Close the data port of an outdoor instrument against dust, in a way that a fitter can open with a fingernail and cannot lose. Datum: middle of the port's notch, at the case's outer face, on the back plate that forms the notch's floor.

The notch is 17.7 wide, 4.2 high and 1.2 deep. Beyond its −x end the case is hollowed for a nail, 1.0 deep and 3.8 high, which leaves of the notch's end wall only the top 0.4 and a ledge 0.2 deep. The socket is at x −2.2, and its plug needs the notch clear. Behind the notch is a wall about 1.3 thick with a slot at x 6.8, 1.9 wide and 1.8 high, open towards the back plate; inside it there is at least 12 mm of free depth, 5 high. The back plate goes on last. Expect a 10 N tug. 2,000 a year.

Rubber can seal, hold itself in and bend out of the way in one piece, so the flap is pressed in EPDM, which stands weather. It is 17.9 wide for a 17.7 notch, but the nail's hollow leaves only a 0.4 strip to press on at the −x end, so the ends hardly grip. That leaves the height. A squeeze of 0.05 would be lost in the ±0.15 or so of pressed rubber, and some flaps would sit loose. So the flap is 4.5 high for a notch of 4.2; squeezed 0.15 to 0.45, it stays in by friction and needs no catch. At 1.2 thick it lies flush with the case.

The inner corner at the nail's end is bevelled, 1.2 by 0.6, so a nail gets behind it.

A tether 1.6 square runs through the slot to a head 3.4 wide, 4.5 high and 4.5 long. The head ends 10.5 behind the wall, within the 12 that are free, and has 0.5 to spare in height. The flap comes out about 6 mm before the head stops on the wall, and then bends aside from the socket. A 10 N tug makes 10 / 2.56 = 3.9 MPa, which good EPDM stands. A head only as high as the tether, and 1.5 long, would not hold that tug: its 5.4 mm² need only squeeze to the slot's 3.4, which takes about 1.4 MPa in soft EPDM. The tether draws the rubber through from the far side, so this stress acts on the slot's 3.4 mm² only: some 5 N. Hence the head's height and length. Whichever way it tips, at least 15.3 mm² must squeeze into the slot, at about 4.5 MPa, so some 15 N, and friction adds to that. Because the slot is open at the back, the tether is laid in sideways and the back plate shuts it in; the head never has to be forced through.

The model, in CadQuery:

```python
"""Port flap, 0.2 wider and 0.3 higher than its notch; a nail gets under its bevelled end, and a tether with a head keeps it.

The origin is not the brief's datum: that lies at x 44, y -56.5, z 0. +y runs into the case, +z away from the back plate.
"""

import cadquery as cq

SHEET = 1.2
CASE = (12.5, 96.5, 56.5)
FLAP_X = 44
FLAP = (17.5, 4.2)
PORT_Y = -54
TETHER_X = FLAP_X + 6.8
TETHER = 6

x0, x1, face, mouth = FLAP_X - FLAP[0] / 2 - 0.2, FLAP_X + FLAP[0] / 2 + 0.2, -CASE[2], SHEET - CASE[2]
head = PORT_Y + TETHER

flap = (
    cq.Workplane("XY")
    .polyline([(x0, face), (x1, face), (x1, mouth), (x0 + 1.2, mouth), (x0, face + 0.6)])
    .close()
    .extrude(FLAP[1] + 0.3)  # a squeeze above the tolerance of pressed rubber
)
tether = (
    cq.Workplane("XY", origin=(TETHER_X, mouth, 0))
    .box(1.6, head - mouth, 1.6, centered=(True, False, False))
)
tether_head = (
    cq.Workplane("XY", origin=(TETHER_X, head, 0))
    .box(3.4, 4.5, 4.5, centered=(True, False, False))  # too much rubber for a 10 N tug to draw through the slot
)

result = flap.union(tether).union(tether_head)
```
